This holder carries a drone's camera on the face of a pitch motor, 46 mm across with four M3 threads on a 25 mm circle. The camera is 120 mm wide, 67 high and 53 deep, of which the grip takes 12 in front and the eyepiece 8 behind, with a removable 62 mm lens and a 1/4-20 socket under it; others weigh up to 850 g, so the balance must be adjustable in height and fore and aft. From the motor's face and axis, the lens axis lies 70.5 mm inboard and 8 mm lower, a roll axis crosses at the pitch axis's height 64 mm inboard, and the floor is 92 mm below both, to be cleared at 30 degrees of roll. A sensor board of 60 x 8 x 1.6 mm with round ends and two screws 46 mm apart rides along, and a shutter trigger of 48 x 20 x 5 mm is glued under the cage. Thin leads from both leave through the motor's hollow shaft; the camera's video lead passes outside the motor. Three a year, used indoors.

I print the cage in PA12 powder: it is one closed frame with pockets and slots on every side, and three a year justify no mould.

Without the motor boss it measures 160 x 46 x 88 mm, with 5 mm sides and a 4 mm front. The back is open, so the camera goes in from behind without its lens, which then passes a 64 mm hole.

The far lower corner decides the outline. It lies 99 mm from the roll axis and 55 mm below it, so at 30 degrees a square corner would reach 99 × 0.5 + 55 × 0.87 = 97 mm down, into the floor. Cutting it back by 18 x 13.5 mm brings that to 88 mm. Further bevels serve the pitched positions, where the margin is smaller.

The pitched positions also set the lowest height, the sensor board's place and the size of the cut. With the lens pitched down by about 20 degrees, a board 3 mm further from the motor would reach 91.4 mm at its far end, before any sag of the gimbal's rubber mounts. Screw slots 2 mm longer at their upper ends would let the cage slide 2 mm lower still, and there that board would reach 93 mm, and a corner cut back by only 16 x 12 mm 92.4 mm, into the floor. So the slots end where the lens is 8 mm below the motor's axis, and this height is the lowest. Board and corner reach 90 mm there, which leaves about 2 mm for the sag. The board's lead bends round the far lower corner and reaches 92 mm; I ask the wiring's designer to raise that bend by 3 mm, which brings it to 90 mm too.

The motor boss is 8 mm thick. Its slots let the cage slide 10 mm in height, and a slot under the camera gives about 9 mm fore and aft. An opening in the far side lets a key reach the motor's screws while the camera is out.

The part in CadQuery (millimetres):

```python
"""Camera cage. The origin is the middle of its 160 x 46 x 88 block; z is up and the lens looks along -y.
The motor's face is at x = 83, and its axis at y = -6, z = 11."""

import math
import cadquery as cq

M3_CLEAR = 3.4
TAPPING_LENGTH = 6.5
TAPPING_PILOT = 1.7
TRIPOD_D = 6.35
PRINT_PLAY = 0.3
MOTOR_PCD = 25
ROLL_X = 22
GIMBAL_HEIGHT = 24
PITCH_Y, PITCH_FACE = -271, 110 - ROLL_X  # the pitch stator's face, from the roll axis
LEAD_WAY = 8
CAGE, CAGE_AT, CAGE_R = (160, 46, 88), (3 - ROLL_X, -265, -11), 6  # its size, and the place of its middle: across and up from the roll axis, fore and aft from the drone's middle; drawn without its sag on the gimbal's rubber mounts
CAGE_SIDE, CAGE_FRONT, CAGE_FLOOR, CAGE_ROOF = 5, 4, -30, 38
CAGE_CORNER, CAGE_HEEL, CAGE_FACET = (18, 13.5), 10, 22  # these bevels clear the floor at 30 degrees of roll, with the lens at any pitch, and leave 2 for the mounts' sag
CAGE_BOSS_D, CAGE_TRAVEL, CAGE_SET = 32, 10, 0  # the cage slides up the pitch motor to trim the balance; it is set at its lowest, so that it hangs level without power
CAGE_BOSS_X = PITCH_FACE - GIMBAL_HEIGHT - CAGE_AT[0]
CAGE_GRIP = CAGE_BOSS_X - CAGE[0] / 2 + CAGE_SIDE
CAGE_AXIS = (PITCH_Y - CAGE_AT[1], -CAGE_AT[2])
WINDOW_TOP, GRIP_WINDOW, LENS_WINDOW_X, SIDE_WINDOW = 33, (-63, -25), -17, (52, 71)
GRIP_SLIT, CAGE_PINHOLES, CAGE_SCOOPS = (-69, -4, 4.5, 46), ((-20, 40.5), (46, 40.5)), ((-65, 34), (64, 36))
VIDEO_PORT = (4, -6)
LENS_X = 12.5
LENS_Z = 3
LENS_D = 62
TRIPOD_Y, TRIPOD_SEAT, BALANCE_SLOT = -3, 5, 16
IMU_AT = (-38, -37)
IMU_SCREWS = 46
SHUTTER_AT = (-30, -10)
VIDEO_D = 2.5
UP = (0, 0, 1)
RIGHT = (1, 0, 0)
SIDES = (1, -1)


def polar(radius, angle):
    return radius * math.cos(math.radians(angle)), radius * math.sin(math.radians(angle))


def both(x, y=0):
    return [(side * x, y) for side in SIDES]


MOTOR_HOLES = [polar(MOTOR_PCD / 2, 45 + 90 * k) for k in range(4)]

wide, deep, high = CAGE
front = cq.Plane((0, -deep / 2, 0), (1, 0, 0), (0, -1, 0))
boss = cq.Plane((CAGE_BOSS_X, CAGE_AXIS[0], CAGE_AXIS[1] + CAGE_SET - CAGE_TRAVEL / 2), UP, RIGHT)
sill = CAGE_FLOOR + 1

cage = (
    cq.Workplane(front)
    .polyline([(wide / 2, -high / 2), (wide / 2, high / 2), (-wide / 2, high / 2), (-wide / 2, CAGE_CORNER[1] - high / 2), (CAGE_CORNER[0] - wide / 2, -high / 2)])
    .close()
    .extrude(-deep)
    .edges("|Y")
    .fillet(CAGE_R)
    .faces("<Y")
    .edges()
    .fillet(2)
)

# the bevels at the heel and the corner
heel = cq.Plane((0, deep / 2, CAGE_HEEL - high / 2), normal=(0, -1, 1))
facet = cq.Plane((-wide / 2, deep / 2, CAGE_FACET - high / 2), normal=(4, -3, 5))
cage = cage.cut(cq.Workplane(heel).rect(400, 400).extrude(-100))
cage = cage.cut(cq.Workplane(facet).rect(400, 400).extrude(-100))

# the camera goes in from behind, without its lens, with the cage pitched down
cage = cage.cut(
    cq.Workplane("XZ", origin=(0, CAGE_FRONT - deep / 2, 0))
    .center(0, (CAGE_ROOF + CAGE_FLOOR) / 2)
    .rect(wide - 2 * CAGE_SIDE, CAGE_ROOF - CAGE_FLOOR)
    .extrude(-deep)
    .edges("|Y")
    .fillet(2)
)

# pockets in the floor
cage = cage.cut(
    cq.Workplane("XZ", origin=(0, 8 - deep / 2, 0))
    .pushPoints([(-27, -37.5), (50, -37.5)])
    .rect(53, 9)
    .extrude(-deep)
    .edges("|Y")
    .fillet(2)
)

# the trigger's leads come up here
cage = cage.cut(
    cq.Workplane("XY", origin=(-64, SHUTTER_AT[1] + 2, CAGE_FLOOR))
    .rect(17, 10)
    .extrude(-high)
    .edges("|Z")
    .fillet(2)
)

cage = cage.cut(
    cq.Workplane("XY")
    .pushPoints([(x, -deep / 2 - 22, z) for x, z in CAGE_SCOOPS])
    .sphere(24)
)

# slit, pinholes and windows in the front
cage = cage.cut(
    cq.Workplane(front)
    .center(*GRIP_SLIT[:2])
    .slot2D(GRIP_SLIT[3], GRIP_SLIT[2], 90)
    .extrude(-CAGE_FRONT)
)
cage = cage.cut(
    cq.Workplane(front)
    .pushPoints(CAGE_PINHOLES)
    .circle(TAPPING_PILOT / 2)
    .extrude(-CAGE_FRONT)
)
cage = cage.cut(
    cq.Workplane(front)
    .center(sum(GRIP_WINDOW) / 2, (WINDOW_TOP + CAGE_FLOOR - 1) / 2)
    .rect(GRIP_WINDOW[1] - GRIP_WINDOW[0], WINDOW_TOP - CAGE_FLOOR + 1)
    .extrude(-CAGE_FRONT)
    .edges("|Y")
    .fillet(3)
)
cage = cage.cut(
    cq.Workplane(front)
    .center(sum(SIDE_WINDOW) / 2, (WINDOW_TOP + sill) / 2)
    .rect(SIDE_WINDOW[1] - SIDE_WINDOW[0], WINDOW_TOP - sill)
    .extrude(-CAGE_FRONT)
    .edges("|Y")
    .fillet(1.5)
)

# the lens's circle, joined to the window beside it; the sill is tangent to the circle
lens_r = LENS_D / 2 + 1
rise = math.sqrt(lens_r**2 - (LENS_X - LENS_WINDOW_X) ** 2)
reach = math.sqrt(lens_r**2 - (WINDOW_TOP - LENS_Z) ** 2)
cage = cage.cut(
    cq.Workplane(front)
    .moveTo(LENS_X, sill)
    .lineTo(LENS_WINDOW_X, sill)
    .lineTo(LENS_WINDOW_X, LENS_Z - rise)
    .threePointArc((LENS_X - lens_r, LENS_Z), (LENS_WINDOW_X, LENS_Z + rise))
    .lineTo(LENS_WINDOW_X, WINDOW_TOP)
    .lineTo(LENS_X - reach, WINDOW_TOP)
    .threePointArc((LENS_X + lens_r, LENS_Z), (LENS_X, sill))
    .close()
    .extrude(-CAGE_FRONT)
)
for corner in ([(22, 30), (34, 17), (34, 30)], [(22, -31), (34, -31), (34, -19)]):
    cage = cage.cut(
        cq.Workplane(front)
        .center(LENS_X, LENS_Z)
        .polyline(corner)
        .close()
        .extrude(-CAGE_FRONT)
    )

# the chin slopes away under the lens
cage = cage.cut(
    cq.Workplane("YZ", origin=(LENS_X, 0, 0))
    .polyline([(-deep / 2, CAGE_FLOOR - 2), (-deep / 2, -high / 2), (-deep / 2 + 9, -high / 2)])
    .close()
    .extrude(24, both=True)
)

# for the battery door, and the key for the pitch motor's screws
cage = cage.cut(
    cq.Workplane("YZ", origin=(-wide / 2, -2, 6))
    .rect(33, 48)
    .extrude(CAGE_SIDE)
    .edges("|X")
    .fillet(3)
)

cage = cage.union(
    cq.Workplane(boss)
    .slot2D(CAGE_TRAVEL + CAGE_BOSS_D, CAGE_BOSS_D)
    .extrude(wide / 2 - 1 - CAGE_BOSS_X)
)
cage = cage.cut(
    cq.Workplane(boss)
    .slot2D(CAGE_TRAVEL + LEAD_WAY, LEAD_WAY)
    .extrude(-CAGE_GRIP)
)
cage = cage.cut(
    cq.Workplane(boss)
    .pushPoints(MOTOR_HOLES)
    .slot2D(CAGE_TRAVEL + M3_CLEAR, M3_CLEAR)
    .extrude(-CAGE_GRIP)
)

# the video lead is laid into this notch
cage = cage.cut(
    cq.Workplane("YZ", origin=(wide / 2, deep / 2, VIDEO_PORT[1]))
    .slot2D(12, VIDEO_D + PRINT_PLAY)
    .extrude(-CAGE_SIDE)
)

# the camera is balanced fore and aft along this slot
cage = cage.cut(
    cq.Workplane("XY", origin=(LENS_X, TRIPOD_Y + 4, CAGE_FLOOR))
    .slot2D(BALANCE_SLOT, TRIPOD_D + 0.45, 90)
    .extrude(-TRIPOD_SEAT)
)
cage = cage.cut(
    cq.Workplane("XY", origin=(LENS_X, TRIPOD_Y + 4, CAGE_FLOOR - TRIPOD_SEAT))
    .slot2D(BALANCE_SLOT + 10, 17, 90)
    .extrude(-high)
)

cage = cage.cut(
    cq.Workplane("XZ", origin=(IMU_AT[0], -deep / 2, IMU_AT[1]))
    .pushPoints(both(IMU_SCREWS / 2))
    .circle(TAPPING_PILOT / 2)
    .extrude(-TAPPING_LENGTH)
)

result = cage
```
